On top of a film carriage sits a hand-set disc brake. It needs a cover against fingers and film tails. Origin: the brake's axis on the top plate's upper face, z up.
- Top plate: x -129 to 75, y ±73. The cover may not overhang it.
- Inside: the brake's bridge reaches 47 mm from the axis in x and y, and is 76 high with its screws. A sensor lies along -x as far as -97, up to 28 high.
- A 22 mm threaded boss rises through the cover on the axis; the knob above it starts at z = 91.
- Two posts with M6 threads stand at x = -95, y ±35, 78.5 mm high.
- Heat: 120 N of film at 0.5 m/s makes 60 W. Air enters through slots in the plate and must leave on the +y side.
- Machines are hired out and get knocked. 250 a year.

At 250 a year a box this size suits vacuum forming: one male tool, cheap to make, and ABS that takes knocks. The wall is 2 mm. The sides lean in by 3° and the edges have a radius of 22 mm, so the sheet releases from the tool and thins less at the corners.

The hood is 200 x 144 mm, just inside the top plate, and 80 high. Its roof lies on the two posts, above the bridge and about 10 mm under the knob. The rim stays 0.5 mm clear of the plate, so the posts carry it and it does not rattle.

After trimming, a 24 mm hole is drilled for the boss and two of 7.5 mm for the screws. Fourteen 10 mm holes in two rows on the +y side let the warm air out, 1,100 mm² in all. Whether that keeps the ABS cool enough at full brake setting has to be tested.

The part in OpenSCAD (millimetres):

```openscad
/*
Hood. Origin: the middle of its rim, so the brake's axis stands at x = 29 and the top plate's upper face lies at z = -0.5.

ROLLER_AT (the brake's axis), HOOD_X and HOOD_POSTS count from the middle of the mast's hinge, square to the mast.
*/

$fn = 96;

COVER_DRAFT = 3;
ROLLER_AT = [233, 115];
HOOD = [200, 144, 80];
HOOD_X = 204;
HOOD_WALL = 2;
HOOD_R = 22;
HOOD_STEPS = 15; // facets in a quarter turn of the rounded corners
HOOD_VENT = 10;
HOOD_VENTS = [for (x = [-54:18:54], z = [30, 48]) [x, z]];
HOOD_POSTS = [[138, 80], [138, 150]];
HOOD_BORES = [24, 7.5];

HOOD_HOLES = [for (p = HOOD_POSTS) [p[0] - HOOD_X, p[1] - ROLLER_AT[1]]];

// Holes square to the XY plane, reaching to both sides of it.
module holes(d, points, reach = 13) {
    linear_extrude(height = 2 * reach, center = true)
        for (p = points)
            translate(p)
                circle(d = d);
}

// Cap of a ball about the origin, from where the drafted walls touch it up to its pole.
module dome(r) {
    step = (90 - COVER_DRAFT) / HOOD_STEPS;
    rotate_extrude($fn = 4 * HOOD_STEPS)
        polygon(concat(
            [[0, r * sin(COVER_DRAFT)]],
            [for (i = [0:HOOD_STEPS])
                let (a = COVER_DRAFT + i * step)
                [r * cos(a), r * sin(a)]]
        ));
}

// Places the children at the four corners, x and y in from the rim's sides.
module corners(back, z) {
    for (sx = [-1, 1], sy = [-1, 1])
        translate([sx * (HOOD[0] / 2 - back), sy * (HOOD[1] / 2 - back), z])
            children();
}

// The solid under the hood's outer or inner skin, from the height foot up.
module hood_body(inset = 0, foot = 0) {
    r = HOOD_R - inset;
    foot_r = r * cos(COVER_DRAFT);
    top = HOOD[2] - inset - r;
    hull() {
        corners(inset + foot * tan(COVER_DRAFT) + foot_r, foot)
            cylinder(h = r, r1 = foot_r, r2 = 0, $fn = 4 * HOOD_STEPS);
        corners(inset + top * tan(COVER_DRAFT) + r / cos(COVER_DRAFT), top)
            dome(r);
    }
}

difference() {
    hood_body();
    hood_body(HOOD_WALL, -10);

    translate([0, 0, HOOD[2]]) {
        holes(HOOD_BORES[0], [[ROLLER_AT[0] - HOOD_X, 0]]);
        holes(HOOD_BORES[1], HOOD_HOLES);
    }
    translate([0, HOOD[1] / 2, 0])
        rotate([90, 0, 0])
            holes(HOOD_VENT, HOOD_VENTS);
}
```
